- Carries torque from a gearbox inside a hull to a track sprocket outside, and takes the sprocket's side load.
- Datum: the hull wall's outer face, outward positive.
- Gearbox hollow shaft: -99.5 to -7.5, bore 25.02, with a keyway for 8 × 7 keys.
- Bearings, 25 × 52 × 15: -3 to 12 and 35 to 50; inner rings 33.6 outside. A spacer fills the gap.
- Seal sleeve: 50 to 61. Sprocket hub: 61 to 90, bore 25.02, same keyway. A 30 mm washer closes the hub's outer end.
- Torque: 31 N m steady, 68 peak. Side load 1.3 kN at 80.
- 75 rpm, reversing.
- 40 a year.

All the bores are 25, so the question is whether 25 mm is enough. The weakest section is the hub's keyway, with a thread beneath it. Taken as a 21 mm tube with a 10 mm bore, it sees 1,300 × 19 / 862 = 29 MPa in bending and 68,000 / 1,725 = 39 MPa in shear: about 74 MPa combined, before notch effects. C45 bar carries that easily and turns well.

A collar 31 in diameter and 4 long fits between gearbox and inner bearing, and touches the inner ring only. An M10 thread in the outer end pulls hub, sleeve, bearings and spacer against it. The shaft ends 0.5 short of the hub's face, so the washer presses on the hub.

Keyways 50 and 25 long are milled 4 deep, in line, from one side. At peak torque the short one's flank, 3.3 high, sees 5,440 / (17 × 3.3) = 97 MPa.

The part in CadQuery (millimetres):

```python
"""Drive shaft. z = 0 is its end in the gearbox, 75 inside the hull wall's outer face; z points outward.

TRACK_OUT, HUB_OUT, DRIVE_BEARINGS, SHAFT_IN and the middles in KEYS are distances from the vehicle's middle plane, which lies 245 inside that face.
"""

import cadquery as cq

LEAD_IN = 0.5
TRACK_OUT = 325
BEARING_BORE = 25
AXLE_THREAD, AXLE_DRILL = 26, 32
WEB_IN = 7
HUB_PILOT_L = 3
HUB_OUT = TRACK_OUT + WEB_IN + HUB_PILOT_L
DRIVE_BEARINGS = (242, 280)
SHAFT_IN, SHAFT_COLLAR_D, SHAFT_COLLAR_L = 170, 31, 4
SHAFT_L = HUB_OUT - 0.5 - SHAFT_IN
KEY_W = 8
KEY_SUNK = 4
KEYS = {50: 203, 25: 320}  # length: middle


def half_section(*points):
    """The (radius, z) outline of a turned piece."""
    return cq.Workplane("XZ").polyline(points).close()


r, shoulder, c = BEARING_BORE / 2, DRIVE_BEARINGS[0] - SHAFT_IN, LEAD_IN
shaft = half_section((0, 0), (r - c, 0), (r, c), (r, shoulder - SHAFT_COLLAR_L), (SHAFT_COLLAR_D / 2, shoulder - SHAFT_COLLAR_L), (SHAFT_COLLAR_D / 2, shoulder),
                     (r, shoulder), (r, SHAFT_L - c), (r - c, SHAFT_L), (0, SHAFT_L)).revolve(360, (0, 0), (0, 1))
for length, middle in KEYS.items():
    shaft = shaft.cut(
        cq.Workplane("YZ").workplane(offset=r - KEY_SUNK)
        .center(0, middle - SHAFT_IN)
        .slot2D(length, KEY_W, 90)
        .extrude(KEY_SUNK)
    )
shaft = shaft.faces(">Z").workplane(origin=(0, 0, SHAFT_L)).hole(10, AXLE_THREAD)
shaft = shaft.faces(">Z").workplane(origin=(0, 0, SHAFT_L)).hole(8.5, AXLE_DRILL)

result = shaft
```
